The wrist of an underwater arm turns with 16 N m, 20 at peak, through a gear on the dry inner end of its hollow spindle, and this gear must also clamp the inner rings of the spindle's bearings. Take the rings' rear face as datum, counting rearward: the 25 mm spindle ends at 1.8, with four M4 threads and two 4 mm dowels that stand 6 mm out, all on an 18 mm circle, the dowels opposite each other and midway between neighbouring threads; a bearing retainer with a 46 mm bore reaches to 6.1; an 18-tooth pinion of module 1 and 20° runs 33 mm off the axis, from 7 to 19; and a Hall switch ends at 20, 19.5 mm off the axis. A 10 mm push rod slides through the middle, and the 30 mm carrier that drives it from behind comes up to 20.2 when the jaws are wide open. Three gears are made a year.

Centres of 33 mm with an 18-tooth pinion of module 1 call for 48 teeth. At peak the tooth force is 20 / 0.024 = 833 N, which bends a 12 mm wide tooth to about 833 / (12 × 0.4) = 174 MPa. 42CrMo4 bears that easily. The flanks are nearer their limit. The force square to them is 833 / cos 20° = 887 N, and their curvatures at the pitch point add up to 1 / (9 sin 20°) + 1 / (24 sin 20°) = 0.447 per mm, so they press with √(0.175 × 206,000 × 887 / 12 × 0.447) = 1,090 MPa at peak and 980 MPa at 16 N m. Quenched and tempered to 300 HB, the steel bears about 750 MPa without end and about 1,200 MPa for 100,000 loadings of a tooth. The blank must therefore be bought in that condition, not annealed, and long running at full torque will still pit the teeth. The blank is turned and the teeth are hobbed.

A 31 mm hub passes through the retainer and presses on the bearing rings. Its 25.04 mm recess centres the wheel on the spindle. It is 2.5 mm deep against the spindle's 1.8, so the hub always meets the rings first.

Four M4 screws clamp the wheel, with their heads sunk in a 5 mm recess, and two dowels carry the torque. The dowel holes are reamed 4.05 so that the wheel pushes on by hand. The bore is 11 mm, clear of the rod. A pocket in the rear face holds a 4 mm magnet for the switch.

The part in build123d (millimetres):

```python
"""Wrist wheel."""

import math
from functools import cache
from build123d import *

BEARINGS_Z = 278
WHEEL_PILOT = 2.5
SPINDLE_PCD = 18
GEAR_MODULE = 1
WHEEL_TEETH = 48
GEAR_Z = 259
GEAR_W = 12
BACKLASH = 0.08
WHEEL_DOWEL = (4, 12)
WHEEL_SLIP = 4.05
INDEX_AT = (0, 19.5)
MAGNET = (4, 3)
CLEAR = {3: 3.4, 4: 4.5, 5: 5.5, 6: 6.6, 8: 9}
X, Y, Z = Vector(1, 0, 0), Vector(0, 1, 0), Vector(0, 0, 1)
FROM_TOP, FROM_BASE = (Align.CENTER, Align.CENTER, Align.MAX), (Align.CENTER, Align.CENTER, Align.MIN)


def sin(angle):
    return math.sin(math.radians(angle))


def cos(angle):
    return math.cos(math.radians(angle))


def spot(point, normal=Z, x=None):
    """A place on a face; its z points out of the face."""
    normal = Vector(normal)
    return Plane(point, x_dir=x if x is not None else Y if abs(normal.X) > 0.9 else X if abs(normal.X) < 1e-9 else Z.cross(normal), z_dir=normal).location


def circle_of(count, diameter, z=0, normal=Z, start=0):
    return [spot((diameter / 2 * cos(start + 360 * k / count), diameter / 2 * sin(start + 360 * k / count), z), normal) for k in range(count)]


def on_top(points, z, normal=Z):
    return [spot((*point, z), normal) for point in points]


def behind(spots, depth):
    """The same holes on a face that lies deeper."""
    return [s * Pos(0, 0, -depth) for s in spots]


def rod(diameter, start, end, mode=Mode.ADD, at=(0, 0)):
    with Locations((*at, start)):
        Cylinder(diameter / 2, end - start, align=FROM_BASE, mode=mode)


def drill(diameter, depth, spots):
    with Locations(*spots):
        Cylinder(diameter / 2, depth, align=FROM_TOP, mode=Mode.SUBTRACT)


def ream_blind(diameter, depth, spots):
    """Blind holes to H7, with the point of the drill before."""
    drill(diameter, depth, spots)
    with Locations(*behind(spots, depth)):
        Cone(0, (diameter - 0.3) / 2, 0.3 * (diameter - 0.3), align=FROM_TOP, mode=Mode.SUBTRACT)


PUSH_WAY = 11


def gear_face(teeth):
    """Involute teeth of 20 degrees, the first on +x."""
    pitch = GEAR_MODULE * teeth / 2
    base, root, tip = pitch * cos(20), pitch - 1.25 * GEAR_MODULE, pitch + GEAR_MODULE
    involute = lambda r: math.degrees(math.tan(math.acos(base / r)) - math.acos(base / r))
    spread = lambda r: 90 / teeth - math.degrees(BACKLASH / 2 / pitch) + involute(pitch) - involute(max(r, base))
    point = lambda r, a: Vector(r * cos(a), r * sin(a))
    start, edges = max(root, base), []
    for k in range(teeth):
        a, radii = 360 * k / teeth, (start, (start + tip) / 2, tip)
        rise, fall = [point(r, a - spread(r)) for r in radii], [point(r, a + spread(r)) for r in reversed(radii)]
        feet = point(root, a - spread(root)), point(root, a + spread(root)), point(root, a + 360 / teeth - spread(root))
        edges += [Edge.make_three_point_arc(*rise), Edge.make_line(rise[-1], fall[0]), Edge.make_three_point_arc(*fall), Edge.make_line(feet[1], feet[2])]
        if start > root:
            edges += [Edge.make_line(feet[0], rise[0]), Edge.make_line(fall[-1], feet[1])]
    return Face(Wire(edges))


WHEEL_RECESS = 5


@cache
def make_wrist_wheel():
    """Its hub is piloted and dowelled on the spindle and clamps the bearings' inner rings.
    z = 0 is the wheel's rear face, 19 mm behind the rings' rear face, and z points forward to the rings."""
    with BuildPart() as part:
        extrude(gear_face(WHEEL_TEETH), GEAR_W, dir=Z)
        rod(31, GEAR_W, BEARINGS_Z - GEAR_Z)
        drill(25.04, WHEEL_PILOT, [Pos(0, 0, BEARINGS_Z - GEAR_Z)])
        drill(26, WHEEL_RECESS, [spot((0, 0, 0), -Z)])
        drill(PUSH_WAY, BEARINGS_Z - GEAR_Z, [spot((0, 0, 0), -Z)])
        ream_blind(MAGNET[0] + 0.1, MAGNET[1], on_top([INDEX_AT], 0, -Z))
        drill(CLEAR[4], BEARINGS_Z - GEAR_Z, circle_of(4, SPINDLE_PCD, 0, -Z, 45))
        ream_blind(WHEEL_SLIP, WHEEL_DOWEL[1] / 2 + 0.5, circle_of(2, SPINDLE_PCD, BEARINGS_Z - GEAR_Z - WHEEL_PILOT))
    return part.part


result = make_wrist_wheel()
```
